- Nods the head of a guide robot, and must hold it without power or a brake.
- Datum: the point on the worm's axis opposite the wheel's middle. Distances run both ways along the axis.
- Wheel: bronze, 30 right-handed teeth, module 1.5, pressure angle 20°, 10 wide, 31.5 between axes, which cross at 90°.
- Two 608 bearings (8 × 22 × 7, inner ring 12.5 outside) sit from 19 to 26 on either side.
- The worm goes in through the 22 mm seat of one bearing.
- On that side a pinion with a 4 mm bore sits from 31.5 to 43.5. Its M3 set screw stands at 34.5 and needs a flat.
- Thrust: up to 204 N, limited by a slip clutch. Speed: about 200 rpm.
- Indoors, greased. 80 a year.

Holding without a brake asks for a small lead angle. One start of module 1.5 on an 18 mm pitch diameter gives 4.8°, so the wheel can't drive the worm while friction stays above about 0.08. That is close enough for greased parts to need a test.

The 18 mm also follows from the axes: 2 × 31.5 less the wheel's 45. The crests reach 21 mm, which just passes the 22 mm seat.

C45 is turned and screw-cut in one piece with its shaft. Both ends of the thread are coned at 45°, so it runs out without a feather edge; 14 mm keeps its full height.

Shoulders of 11 mm bear on the inner rings and take the thrust. Beyond one bearing the shaft drops to 3.97 mm for the pinion, with a milled flat from 31 to 39. The worm is blackened.

The part in build123d (millimetres):

```python
"""Worm. One right-handed start, with a lead angle under 5 degrees: it holds the head without a brake."""

import math
from build123d import *

WORM_MODULE = 1.5
WORM_D = 18
WORM_L = 24
WORM_BACKLASH = 0.15
LEAD = math.pi * WORM_MODULE
WORM_BEARING = (8, 12.5, 22, 7)
MOTOR_Y = 26
CUT = Mode.SUBTRACT


def box(x0, x1, y0, y1, z0, z1):
    return Solid.make_box(x1 - x0, y1 - y0, z1 - z0, Plane((x0, y0, z0)))


def turned(points):
    """Revolves an outline of radii and heights about z."""
    revolve(Face(Wire.make_polygon([(r, 0, z) for r, z in points])), Axis.Z)


WORM_END, WORM_STEP, WORM_TIP, WORM_NECK, JOURNAL = MOTOR_Y + 17, MOTOR_Y - WORM_BEARING[3], WORM_D / 2 + WORM_MODULE, 5.5, WORM_BEARING[0] / 2
WORM_CREST = WORM_L / 2 - (WORM_TIP - WORM_NECK)  # both ends are coned at 45 degrees, so that the thread runs out without a feather edge
WORM_OUT = [(JOURNAL - 0.3, -MOTOR_Y), (JOURNAL, 0.3 - MOTOR_Y), (JOURNAL, -WORM_STEP), (WORM_NECK, -WORM_STEP), (WORM_NECK, -WORM_L / 2), (WORM_TIP, -WORM_CREST), (WORM_TIP, WORM_CREST),
            (WORM_NECK, WORM_L / 2), (WORM_NECK, WORM_STEP), (JOURNAL, WORM_STEP), (JOURNAL, MOTOR_Y + 1), (1.985, MOTOR_Y + 3), (1.985, WORM_END - 0.3), (1.7, WORM_END)]
WORM_ROOT, WORM_START, WORM_FLAT = WORM_D / 2 - 1.25 * WORM_MODULE, -4.75 * LEAD, (MOTOR_Y + 5, MOTOR_Y + 13)
GROOVE_TIP = LEAD / 2 + WORM_BACKLASH - 2.5 * WORM_MODULE * math.tan(math.radians(20))

out = WORM_TIP + 0.3
wide = GROOVE_TIP / 2 + (out - WORM_ROOT) * math.tan(math.radians(20))
shape = Face(Wire.make_polygon([(WORM_ROOT, 0, -GROOVE_TIP / 2), (out, 0, -wide), (out, 0, wide), (WORM_ROOT, 0, GROOVE_TIP / 2)]))
groove = Solid.sweep(shape, Wire([Edge.make_helix(LEAD, LEAD, WORM_D / 2)]), is_frenet=True)
with BuildPart() as part:
    turned([(0, -MOTOR_Y), *WORM_OUT, (0, WORM_END)])
    for k in range(8):
        add(groove.moved(Pos(0, 0, WORM_START + k * LEAD)), mode=CUT)
    add(box(1.5, 4, -3, 3, *WORM_FLAT), mode=CUT)

result = part.part
```
